This screw is the trimmable end stop of a swivel drive. A polyurethane pad of 13 mm diameter on the turning part runs flat against it.

It sits in an M8 x 1 thread through an aluminium block 8.4 mm thick, sizes along the screw being taken on its axis. The thread's mouth at the head is countersunk at 90 degrees to 9.4 mm. The block's face there is left as cast, and its draft of 1.2 degrees brings it nearer to the head's upper edge. The pad's face comes to rest 2.8 mm in front of the block, and that point must be adjustable by 0.6 mm both ways. The pad's side is out of reach for tools. Access is only from behind, through a hollow lock screw in the same thread, 4 mm long with a 4 mm hexagon right through.

The pad presses with 510 N, and a hard stop may reach three times that. Each drive has one at either end of its swing, which makes 20,000 a year.

The pad must be met over its whole face, so the screw gets a flat head of 13 mm, 2 mm thick. At mid setting the head stands 0.8 mm off the block, and 0.2 mm still remains on the axis when it is trimmed in by 0.6. At the head's upper edge the block's draft takes 0.13 mm of that and the fillet at its root a trace, so only about 0.06 mm is left there; a casting that stands further proud costs some of the trim.

The only way to turn it is from the tail. A 3 mm hexagon socket, 3 mm deep, sits there, because a 3 mm key passes through the lock screw's 4 mm opening. The shank is 5.8 mm long, which leaves thread behind it for the lock screw.

A blow of 1.5 kN on the section beside the socket, about 28 mm², gives 54 MPa, low for hardened steel. A wide head on a short shank is a natural cold-heading shape, and 20,000 a year suit it. The material is 23MnB4, with a rolled thread, hardened and blackened. A neck of 7.35 mm under the head gives the thread its run-out. It is too thick for the 6.9 mm bore of the block's thread, but when trimmed in it dips only into the countersink, which clears it.

The part in CadQuery (millimetres):

```python
"""Fine screw. Its flat head takes the whole pad; it is turned from its tail."""

import math

import cadquery as cq

FINE_D = 8
FINE_PITCH = 1
FINE_NECK = 7.35
FINE_L = 5.8
FINE_HEAD = 2
FINE_KEY = 3
FINE_SOCKET = 3
PAD_D = 13


def turned(*points):
    """A solid of revolution about z from (radius, height) corners."""
    return cq.Workplane("XZ").polyline(points).close().revolve(360, (0, 0), (0, 1))


def fine_screw_outline(shank_d):
    """(radius, height) from the tail to the head, which stands on z = 0."""
    shank, neck, head = shank_d / 2, FINE_NECK / 2, PAD_D / 2
    return [(0, -FINE_L), (neck - 0.2, -FINE_L), (shank, 0.5 - FINE_L), (shank, -FINE_PITCH), (neck, 0.2 - FINE_PITCH), (neck, -0.3),
            (neck + 0.3, 0), (head - 0.3, 0), (head, 0.3), (head, FINE_HEAD - 0.3), (head - 0.3, FINE_HEAD), (0, FINE_HEAD)]


socket = (
    cq.Workplane("XY", origin=(0, 0, -FINE_L))
    .polygon(6, FINE_KEY / math.cos(math.pi / 6))
    .extrude(FINE_SOCKET)
)

result = turned(*fine_screw_outline(FINE_D)).cut(socket)
```
